Each half of a pool robot's scrubbing roller is turned by the track, through a wheel at its outer end. Four per robot make 20,000 a year.

Positions are along the axis, from the robot's middle.
- Roller tube: 68 mm outside, ends at 170. Its bore is 63 mm there and narrows inward by 0.55° a side, with four keys 2.4 wide and 2 high at 90°.
- Track: from 176 to 198, band 4 mm thick, tooth pitch 10 mm, inner teeth 2.5 mm deep. It runs at 15 m/min and must turn the roller at 68 rpm.
- Bush in the robot's frame: bore 12.3 mm, from 199.3 to 206.
- Roller hub, which closes the tube's inner end at 5.5: four 7 mm holes through it at 90°, 23 mm from the axis, open to the water.

The track wraps half the wheel with 75 N in each strand. Everything runs under water with some sand. The roller must flood when the robot dives and drain when it is lifted.

15 m/min at 68 rpm and 10 mm pitch means 22 teeth, so the pitch radius is 35 mm. I mould wheel, axle and tube plug as one piece in acetal, which slides well in water and hardly swells.

The spigot reaches 20 mm into the tube with a light press, tapered like the bore, and its four slots take the keys. A flange of 43 mm radius covers the tube's end and stands about 6 mm over the track's band, so the track can't wander inward. The toothed rim is hollow, which keeps the walls even.

The two strands pull with 150 N. Taken wholly by the 12 mm stub in the bush, about 4 mm from its root, that bends it with 600 N mm, or 4 MPa. The stub has a bore of about 7 mm, through which the roller floods and drains together with the hub's four holes. The bore lies on the axis, so in a level roller it alone would trap air above it and leave water below it, over 40 % of the tube each time. The hub's holes reach 26.5 mm out: as the roller turns under water they let out all but about 3 % of the air, and when it stands still on land about an eighth of the water stays at worst. A shoulder leaves 0.5 mm to the bush's face.

The part in CadQuery (millimetres):

```python
"""End wheel."""

import math
import cadquery as cq

WALL = 3
THIN = 2.5
DRAFT = 1
TUBE_D, TUBE_WALL, TUBE_X, TUBE_DRAFT, KEY = 68, 2.5, (5.5, 170), 0.55, (2.4, 2)
TRACK_X = (176, 198)
PITCH = 10
BACK = 4
TOOTH = 2.5
END_TEETH = 22
END_R = END_TEETH * PITCH / (2 * math.pi)
STUB_D = 12
STUB_X = 206


def tan(degrees):
    return math.tan(math.radians(degrees))


def peg(a, b, d, draft):
    """A round pin along z, d across at a; it narrows toward b by the draft."""
    return cq.Workplane(obj=cq.Solid.makeCone(d / 2, d / 2 - (b - a) * tan(draft), b - a, cq.Vector(0, 0, a)))


def spun(corners):
    """A section (radius, z) revolved about z."""
    return cq.Workplane("XZ").polyline(corners).close().revolve(360, (0, 0), (0, 1))


def notch(u0, half0, u1, half1, a, b, draft):
    """A cutter on +x, half0 to each side at u0 and half1 at u1; it widens from a to b by the draft."""
    out = abs(b - a) * tan(draft)
    slope = (half1 - half0) / (u1 - u0)
    side = out * math.hypot(1, slope)
    v0, v1 = half0 - slope * out + side, half1 + slope * out + side
    return (
        cq.Workplane("XY", origin=(0, 0, a))
        .polyline([(u0, -half0), (u1, -half1), (u1, half1), (u0, half0)])
        .close()
        .workplane(offset=b - a)
        .polyline([(u0 - out, -v0), (u1 + out, -v1), (u1 + out, v1), (u0 - out, v0)])
        .close()
        .loft(ruled=True)
    )


def cut_around(body, tool, count):
    for k in range(count):
        body = body.cut(tool.rotate((0, 0, 0), (0, 0, 1), 360 * k / count))
    return body


def toothed(r, teeth, a, b):
    """A rim for the track that narrows from a to b by the draft; its first gap lies on +x."""
    tip, root = r - BACK / 2 - 0.03, r - BACK / 2 - TOOTH - 0.1
    gap = notch(root, 1.7, tip + 0.5, 3, a, b, 0.55)
    return cut_around(peg(a, b, 2 * tip, 0.55), gap, teeth)


def spigot(tube_d, a, b, grip=0.05):
    """Fits in a roller tube from its shoulder at a to b, with slots for the tube's keys."""
    r, way, drawn = tube_d / 2 - TUBE_WALL + grip, math.copysign(1, b - a), abs(b - a) * tan(TUBE_DRAFT)
    wall = spun([(r - THIN, a), (r, a), (r - drawn, b - way), (r - 0.8, b), (r - THIN + 0.25, b)])
    half = KEY[0] / 2 + 0.1
    return cut_around(wall, notch(r - 5, half, r + 1, half, a, b + way, TUBE_DRAFT), 4)


def stub():
    """A hollow stub axle, whose bore helps its roller to flood and drain."""
    r = STUB_D / 2
    return spun([
        (r - THIN - 0.1, STUB_X),
        (r - THIN + 0.1, TRACK_X[1] - 2),
        (r + 3, TRACK_X[1] - 2),
        (r + 3, TRACK_X[1] + 0.8),
        (r, TRACK_X[1] + 0.8),
        (r, STUB_X - 0.6),
        (r - 0.6, STUB_X),
    ])


def roller_end(rim, tube_d, tube_end, flange_r, grip=0.05):
    """A wheel with its stub axle, flange and spigot."""
    hollow = tube_d / 2 - TUBE_WALL + grip - THIN
    bore = cq.Workplane("XY", origin=(0, 0, tube_end)).circle(STUB_D / 2).extrude(STUB_X - tube_end)
    return (
        rim.union(peg(tube_end, tube_end + WALL, 2 * flange_r, DRAFT))
        .cut(peg(tube_end, tube_end + WALL, 2 * hollow, 14))
        .cut(peg(tube_end, TRACK_X[1] - 2, 2 * hollow - 1.4, 0.6))
        .cut(bore)
        .union(stub())
        .union(spigot(tube_d, tube_end, tube_end - 20, grip))
    )


result = roller_end(toothed(END_R, END_TEETH, TUBE_X[1] + WALL, TRACK_X[1] + 0.5), TUBE_D, TUBE_X[1], END_R + 8)
```
